A vertical lead screw of 2 mm lead lifts a small carrier, and something must stop the carrier from turning with it, against 0.28 N m at most. The carrier has an open slot 10.6 wide, 27 mm from the screw's axis, and its 5 mm thickness travels between 108 and 283 above a 3 mm steel bracket, which has a 4.5 hole on the slot's centre; there is room up to 300. Some acid vapour may get in, no grease will be renewed, and we make 120 a year.

At 27 mm from the screw, 0.28 N m is a side force of only 10 N, so a plain round bar will do: 10 mm bright 303, sawn and then faced to 290, with a ground-smooth surface as bought and no rust to bind the slot. It stands 7 mm above the carrier's highest point. The foot is faced in the lathe, square within 0.01 mm across its 10 mm, because it alone sets the bar upright: a saw cut 0.1 mm out of square would lean the bar 2.8 mm at the carrier's top position, and the slot has only 0.3 mm of play around it.

One M4 thread, 12 deep in its foot, holds it to the bracket; the upper end is free. With the carrier at the top, 10 N × 280 mm gives 2.8 N m at the foot, or about 29 MPa in the bar. It bends roughly 0.8 mm there. That and the slot's play turn the carrier by about 2°, which on a 2 mm lead shifts it by some 0.01 mm. A second support at the top would bring nothing.

The part in CadQuery (millimetres):

```python
"""Nut guide."""

import math
import cadquery as cq

PITCH = {3: 0.5, 4: 0.7, 5: 0.8, 6: 1}
NUT_GUIDE_D = 10
NUT_GUIDE_L = 290


def drill_point(d):
    """How far a 118 degree drill's tip runs ahead of its full diameter."""
    return d / 2 * math.tan(math.radians(31))


def blind_thread(d, depth, z=0, way=-1):
    """The outline of a tapped blind hole from its mouth at z to the drill's tip; the drill runs three pitches past the thread."""
    core, end = d - PITCH[d], depth + 3 * PITCH[d]
    return [(d / 2, z), (d / 2, z + way * depth), (core / 2, z + way * depth), (core / 2, z + way * end), (0, z + way * (end + drill_point(core)))]


NUT_GUIDE_THREAD = 12

thread = (
    cq.Workplane("XZ")
    .polyline([(0, 0), *blind_thread(4, NUT_GUIDE_THREAD, way=1)])
    .close()
    .revolve(360, (0, 0, 0), (0, 1, 0))
)

bar = cq.Workplane("XY").circle(NUT_GUIDE_D / 2).extrude(NUT_GUIDE_L).cut(thread)

result = bar
```
